- The landing foot of a small drone, one under each motor; 400,000 a year.
- Datum: the floor, on the motor's axis.
- Motor: a steel can 6 mm across, lower end 13.1 mm above the floor. The foot is pushed on from below and stays on.
- The body's underside is to stay 3 mm above the floor.
- Round the can the pod leaves a radius of 3.85 mm.
- Four ledges of the body, tops 11.8 mm above the floor, reach in to 3.1 mm radius. The foot must rest over them, so that the motor cannot drop out.
- Two 0.55 mm leads leave the can's lower end, turn toward the body and go up beside the can.
- Hard landing: 2.8 N on one foot, on tile or wood.

A soft boot does three jobs here: it cushions, it grips the can and it retains the motor. TPE suits all three and can be moulded over a single core pin.

The bore is 5.92 mm, a 0.08 mm squeeze, and grips the lowest 2 mm of the can; the last 0.4 mm up to the rim flares as a lead-in. The can stands on a shoulder inside. Outside, the boot steps from 3.7 mm radius at the top to a 2.9 mm neck. The step is 11.9 mm above the floor, 0.1 mm over the ledges.

Below the neck it tapers to a rounded tip of 1.3 mm radius, closed by 1.2 mm of solid rubber. The rest is hollow with walls near 0.75 mm, to save weight and give way on landing. Just above the solid tip the ring has about 4.9 mm², so 2.8 N gives 0.6 MPa.

A slot 2 mm wide at its foot, widening upward, starts 2.1 mm below the can and lets the leads out toward the body.

The part in CadQuery (millimetres):

```python
"""Foot. A soft boot on the motor's lower end, whose step lies over the belly's ledges; the origin is on the floor"""

import math
import cadquery as cq

AXIS_Z = 16  # above the floor: the feet hold the belly 3 clear
WALL = 0.9
DRAFT, SHUT_OFF = 1, 3  # on walls, and where steel closes on steel
POD_TOP = 13
MOTOR_D = 6
MOTOR_L = 15
MOTOR_GRIP = 0.08  # interference in the foot's bore
FOOT_R, FOOT_NECK_R, FOOT_TIP_R, FOOT_GRIP, FOOT_STEP = 3.7, 2.9, 1.3, 2.4, 1.2
FOOT_SLOT = (2, 2.2)  # for the leads: width, and depth under the motor plus 0.1
MOTOR_Z = POD_TOP - WALL
MOTOR_SEAT = AXIS_Z + MOTOR_Z - MOTOR_L


def lean(height, angle=DRAFT):
    return height * math.tan(math.radians(angle))


def turned(points):
    """A solid of revolution about z from (radius, z) corners."""
    return cq.Workplane("XZ").polyline(points).close().revolve(360, (0, 0, 0), (0, 1, 0))


def post(x, y, z, draft=DRAFT):
    """A drafted rib that has the sizes x and y at its tip z[1] and widens toward its root z[0]."""
    more = lean(abs(z[1] - z[0]), draft)
    length, width = abs(x[1] - x[0]), abs(y[1] - y[0])
    return (
        cq.Workplane("XY", origin=(sum(x) / 2, sum(y) / 2, z[0]))
        .rect(length + 2 * more, width + 2 * more)
        .workplane(offset=z[1] - z[0])
        .rect(length, width)
        .loft(ruled=True)
    )


def foot_room():
    """The foot's hollow, and the slot for the motor's leads."""
    bore, top, neck = (MOTOR_D - MOTOR_GRIP) / 2, MOTOR_SEAT + FOOT_GRIP, FOOT_NECK_R - 0.75
    hollow = turned([
        (0, 1.2),
        (FOOT_TIP_R - 0.55, 1.2),
        (neck, MOTOR_SEAT - FOOT_STEP),
        (bore - 0.45, MOTOR_SEAT),
        (bore, MOTOR_SEAT),
        (bore, top - 0.4),
        (bore + 0.25, top),
        (0, top),
    ])
    slot = post(
        (-FOOT_R - 1, -1),
        (-FOOT_SLOT[0] / 2, FOOT_SLOT[0] / 2),
        (top, MOTOR_SEAT - FOOT_SLOT[1] + 0.1),
        SHUT_OFF,
    )
    return hollow.union(slot)


step, top = MOTOR_SEAT - FOOT_STEP, MOTOR_SEAT + FOOT_GRIP
profile = (
    cq.Sketch()
    .polygon([
        (0, 0),
        (FOOT_TIP_R, 0),
        (FOOT_NECK_R, step),
        (FOOT_R - lean(top - step), step),
        (FOOT_R, top),
        (0, top),
        (0, 0),
    ])
    .vertices(cq.selectors.NearestToPointSelector((FOOT_TIP_R, 0, 0)))
    .fillet(0.7)
    .reset()
)
foot = (
    cq.Workplane("XZ")
    .placeSketch(profile)
    .revolve(360, (0, 0, 0), (0, 1, 0))
    .cut(foot_room())
)

result = foot
```
